A toaster's mains switch stands on a circuit board, and each pole needs something to hold its two upright contact strips at the right distance.

- Strips: both 6 mm wide, one 0.3 mm thick and springy, the other 0.5 mm. Mid-planes are 6.2 mm apart. Each has two solder pins below the board's top face, which must stay free.
- The springy strip is pushed sideways 37.5 mm above the board and bends at its root with about 25 N mm. It needs at least 30 mm of free length below that point.
- The solder joints must not carry this bending.
- Neighbours on the board leave a space 12 mm long, along the strips' width, and 16 mm across.
- Strips carry 5 A at 230 V; the part must insulate, resist ignition and survive soldering.
- 400,000 a year, two in each toaster.

The gap between the strips decides how the switch works, so I want it set by a mould and not by hand at soldering. The holder is PBT-GF30 V0, moulded over both strips at once. It insulates, is flame retardant and takes the heat near the solder joints.

It is a block of 10.2 x 9 mm on the board and 4.5 mm high. That leaves the springy strip 33 mm free. Both strips are enclosed over their full width, with 1.5 mm of plastic past their edges and at least 1.7 mm behind them. A root moment of 25 N mm becomes a couple of about 8 N over two thirds of the block's height, which the plastic carries instead of the pins.

Between the strips the block would be a thick lump, so a 1.8 mm hole runs through it lengthwise, cored from both ends. The sides taper 0.6 degrees from the parting in the middle.

The part in CadQuery (millimetres):

```python
"""Contact holder. It is moulded over both strips: it sets their gap, and clamps them over their whole width above the solder pins."""

import cadquery as cq

LEAF_Y, LEAF_T, LEAF_W = 19, 0.3, 6
CONTACT_Y = 25.2
CONTACT_T = 0.5
HOLDER_H = 4.5


def pin(d, end):
    """A pair of moulded core pins: d across where their tips meet at z = 0, with a degree of draft from their roots at -end and end."""
    root = d / 2 + end / 60
    return (
        cq.Workplane("XZ")
        .polyline([(0, -end), (root, -end), (d / 2, 0), (root, end), (0, end)])
        .close()
        .revolve(360, (0, 0), (0, 1))
    )


def contact_pair():
    """Springy leaf and fixed contact as they lie in their holder: x from leaf to contact, y up, z along their width.
    The origin is the middle of the block, HOLDER_H / 2 above the board."""
    gap = CONTACT_Y - LEAF_Y
    leaf = cq.Workplane("XY").box(LEAF_T, 2 * HOLDER_H, LEAF_W).translate((-gap / 2, 0, 0))
    contact = cq.Workplane("XY").box(CONTACT_T, 2 * HOLDER_H, LEAF_W).translate((gap / 2, 0, 0))
    return leaf, contact


x, y = (CONTACT_Y - LEAF_Y) / 2 + 2, HOLDER_H / 2
end = LEAF_W / 2 + 1.5
outline = cq.Sketch().rect(2 * x, 2 * y).vertices().fillet(0.6)

# Both halves narrow away from the parting plane at z = 0
holder = (
    cq.Workplane("XY")
    .placeSketch(outline)
    .extrude(end, taper=0.6)
    .mirror("XY", union=True)
    .cut(pin(1.8, end))
)
for strip in contact_pair():
    holder = holder.cut(strip)

result = holder
```
